Left body panel of an outdoor robot vehicle, 100 a year. Round the M6 screws the deck's spacers stand on it and press half of the 100 kg payload, about 500 N, through it onto the longeron. Otherwise it takes only knocks and spray.

Datum: the front M6 frame screw, at the longeron's top. x is outboard, y rearward, z up.

- Screws: M6 at y 0, 286, 572, 858, 1,144; M5 from below at x -50, y 495 and 600, under a floor at z -365.
- Longeron's side at x 12.5, with foam squeezed to 2 mm. Sill's side at x -15, z -363 to -338.
- Electronics bay to be covered from y 728 to the tail at 1,166.5, down to z -131.5.
- A tail wedge ends at y 1,213, z -80 to -133.
- Nose edge: y -15 at the top, -27 at z -55.
- Tail lamp: 4.2 mm screws at y 1,087 and 1,115, z -34.5; 9 mm grommet at y 1,135, z -30.5.
- Front wheel sweeps to y 258, z -105. Rear tyre comes in to x 21.

One folded sheet can cover the bay, the sill and the tail wedge's end. I take 5052-H32 aluminium, 1.5 mm: it bends at a radius equal to its thickness and stands weather under powder coat.

The main face has its outside at x 16. That leaves the foam its 2 mm, and the rear tyre 5 mm. At the top a 28.5 mm lip folds in over the longeron, with five 7 mm holes, so the frame screws hold the panel too. The deck's spacers are 10 mm across, which leaves each a ring of 40 mm² to stand on. Even if one took the whole 500 N, that is 12.5 MPa, and the sheet yields at about 190.

Between the wheels the sheet goes down to z -288.5, then slopes inward to pass just outside the sill. A last flange turns under the floor and takes the two M5 screws in 6 mm holes.

Over the rear wheel the lower edge lies at z -133.5, just below the bay's tray. In front, the edge slants back from y 281 to 413, well behind the steered wheel. The rear ends in a blunted point that hides the wedge.

CAD program (build123d, mm):

```python
"""Left side.

The origin is on the floor, under the middle of the front axle; the brief's datum lies at x 220, y -55, z 531.5. The axes point the same ways.
"""

from math import radians, tan
from build123d import *

TUBE = 25
SKIN_T = 1.5
BELLY_Z, FRAME_TOP = 165, 531.5
TOP_X = 220
FRONT_POST_Y = 307.5
BATTERY_POST_Y = 577.5
TAIL_POST_Y = 1095.5
FRAME_REAR = TAIL_POST_Y + TUBE / 2
CLEAR = {3: 3.4, 4: 4.5, 5: 5.5, 6: 6.6, 8: 9, 10: 11}
LAMP_GROMMET_HOLE = 9
GASKET_GAP = 2
SIDE_X, SKIN_TOP = TOP_X + TUBE / 2 + GASKET_GAP + SKIN_T, FRAME_TOP + SKIN_T
KNEE_Z, KNEE_Y, TUCK_X, TUCK_Y = 243, (358, 720), 208, (384, 715)
FRONT_ARCH, REAR_ARCH, TAIL_TIP = (226, 476), (727, 398), (1160, 408)  # y, z
TAIL_SLOPE_Z, TIP_BLUNT = 452, 4
SIDE_SCREWS = [(170, 440), (170, 545)]
NOSE_Y, NOSE_HALF, BROW, NOSE_LIP = -70, 130, (-226, 512), (-247, 411)
TAIL_POD_SCREWS, TAIL_POD_CABLE = [(1032, 497), (1060, 497)], (1080, 501)  # y, z
RAIL_SCREW_Y = [-55 + 286 * k for k in range(5)]
X, Y, Z = Vector(1, 0, 0), Vector(0, 1, 0), Vector(0, 0, 1)
ON_BASE = (Align.CENTER, Align.CENTER, Align.MIN)


def at(origin, z=Z, x=None):
    """The place with its origin, z axis and x axis as given."""
    return Location(Plane(origin=origin, x_dir=x, z_dir=z))


def on_plane(a, b, c, x, z):
    """The point at x, z on the plane through a, b and c."""
    a, n = Vector(a), (Vector(b) - Vector(a)).cross(Vector(c) - Vector(a))
    return Vector(x, a.Y - (n.X * (x - a.X) + n.Z * (z - a.Z)) / n.Y, z)


NOSE_CORNER, BROW_CORNER, LIP_CORNER = Vector(SIDE_X, NOSE_Y, SKIN_TOP), Vector(NOSE_HALF, *BROW), Vector(NOSE_HALF, *NOSE_LIP)
CHEEK = (NOSE_CORNER, BROW_CORNER, LIP_CORNER)
TAIL_Y = FRAME_REAR + GASKET_GAP + SKIN_T


def drill(points, diameter, along=Z, depth=None):
    """Holes in the part that is being built: through a wall at each point, or blind from it."""
    along = Vector(along).normalized()
    with Locations(*[at(Vector(p) - along * (0 if depth else 12), along) for p in points]):
        Cylinder(diameter / 2, depth or 24, align=ON_BASE, mode=Mode.SUBTRACT)


def bend_radius(t):
    return t if t <= 3 else 1.5 * t


def fold(t, metal, *facets):
    """Adds a folded sheet. Facets are outlines on one face of it, and the metal lies toward `metal` from the first.

    Each further facet begins with its bend: two corners on an edge of an earlier one. Facets that meet otherwise leave a weld seam.
    """
    facets = [[Vector(p) for p in facet] for facet in facets]
    whole = [Face(Wire.make_polygon(facet)) for facet in facets]
    faces, r = list(whole), bend_radius(t)
    normals = [whole[0].normal_at() * (1 if whole[0].normal_at().dot(Vector(metal)) < 0 else -1)]

    def inward(k, a, b):
        way = whole[k].normal_at().cross((b - a).normalized())
        return way if whole[k].is_inside((a + b) / 2 + way * 0.2) else -way

    def on_line(points, a, e):
        return [(p - a).dot(e) for p in points if (p - a).cross(e).length < 0.01]

    def trim(k, a, b, depth):
        e, way = (b - a).normalized(), inward(k, a, b)
        spans = [on_line(pair, a, e) for pair in zip(facets[k], facets[k][1:] + facets[k][:1])]
        span = next(sorted(s) for s in spans if len(s) == 2 and min(s) < (b - a).length / 2 < max(s))
        start, end = a + e * (span[0] - 4 * depth), a + e * (span[1] + 4 * depth)
        faces[k] = max(faces[k].cut(Face(Wire.make_polygon([start - way, end - way, end + way * depth, start + way * depth]))).faces(), key=lambda f: f.area)

    bends = []
    for k, (a, b, *_) in enumerate(facets[1:], 1):
        parent = next(j for j in range(k) if whole[j].distance_to((a + b) / 2) < 0.01)
        out, on = -inward(parent, a, b), inward(k, a, b)
        axis, angle = out.cross(on).normalized(), out.get_angle(on)
        outside = on.dot(normals[parent]) < 0
        setback = (r + t * outside) * tan(radians(angle / 2))
        normals.append(normals[parent].rotate(Axis((0, 0, 0), axis), angle))
        trim(parent, a, b, setback)
        trim(k, a, b, setback)
        bends.append((parent, k, a, b, out, on, axis, angle, setback, outside))
    for k, facet in enumerate(facets):
        for j in range(k):
            shared = [p for p in facet if any((p - q).length < 0.01 for q in facets[j])]
            if len(shared) == 2 and not any(bend[:2] == (j, k) for bend in bends):
                for i in (j, k):
                    trim(i, *shared, t * tan(radians(normals[j].get_angle(normals[k]) / 2)) + 0.2)
    solids = [Solid.extrude(face, -n * t) for face, n in zip(faces, normals)]
    for parent, k, a, b, out, on, axis, angle, setback, outside in bends:
        e, n = (b - a).normalized(), normals[parent]
        spans = [on_line([Vector(v) for v in faces[i].vertices()], root, e) for i, root in ((parent, a - out * setback), (k, a + on * setback))]
        relief = [t * any((p - q).length < 0.01 for other in bends if other[1] != k for q in other[2:4]) for p in (a, b)]
        start, end = (a - out * setback + e * s for s in (max(map(min, spans)) + relief[0], min(map(max, spans)) - relief[1]))
        centre = start - n * (r + t) if outside else start + n * r
        solids.append(Solid.revolve(Face(Wire.make_polygon([start, end, end - n * t, start - n * t])), angle, Axis(centre, axis)))
    add(solids[0].fuse(*solids[1:]))


SILL_SPAN = (FRONT_POST_Y - TUBE / 2, BATTERY_POST_Y + TUBE / 2)

x, rear = SIDE_X, TAIL_Y
tip = [(x, *TAIL_TIP), (x, TAIL_TIP[0], REAR_ARCH[1] + TIP_BLUNT), (x, TAIL_TIP[0] - TIP_BLUNT, REAR_ARCH[1])]
front = [on_plane(*CHEEK, x, z) + Y * 1.3 for z in (FRONT_ARCH[1], SKIN_TOP)]
knee, tuck = [(x, y, KNEE_Z) for y in KNEE_Y], [(TUCK_X, y, BELLY_Z) for y in TUCK_Y]
lip, foot = TOP_X - TUBE / 2, SIDE_SCREWS[0][0] - 10
with BuildPart() as side:
    fold(SKIN_T, -X, [*front, (x, rear, SKIN_TOP), (x, rear, TAIL_SLOPE_Z), *tip, (x, *REAR_ARCH), *knee[::-1], (x, *FRONT_ARCH)],
         [front[1], (x, rear, SKIN_TOP), (lip, rear, SKIN_TOP), (lip, front[1].Y, SKIN_TOP)],
         [*knee, *tuck[::-1]],
         [tuck[0], (TUCK_X, SILL_SPAN[1], BELLY_Z), (foot, SILL_SPAN[1], BELLY_Z), (foot, TUCK_Y[0], BELLY_Z)])
    drill([(TOP_X, y, SKIN_TOP) for y in RAIL_SCREW_Y], 7)
    drill([(*p, BELLY_Z) for p in SIDE_SCREWS], 6)
    drill([(x, *p) for p in TAIL_POD_SCREWS], CLEAR[4], X)
    drill([(x, *TAIL_POD_CABLE)], LAMP_GROMMET_HOLE, X)

result = side.part
```
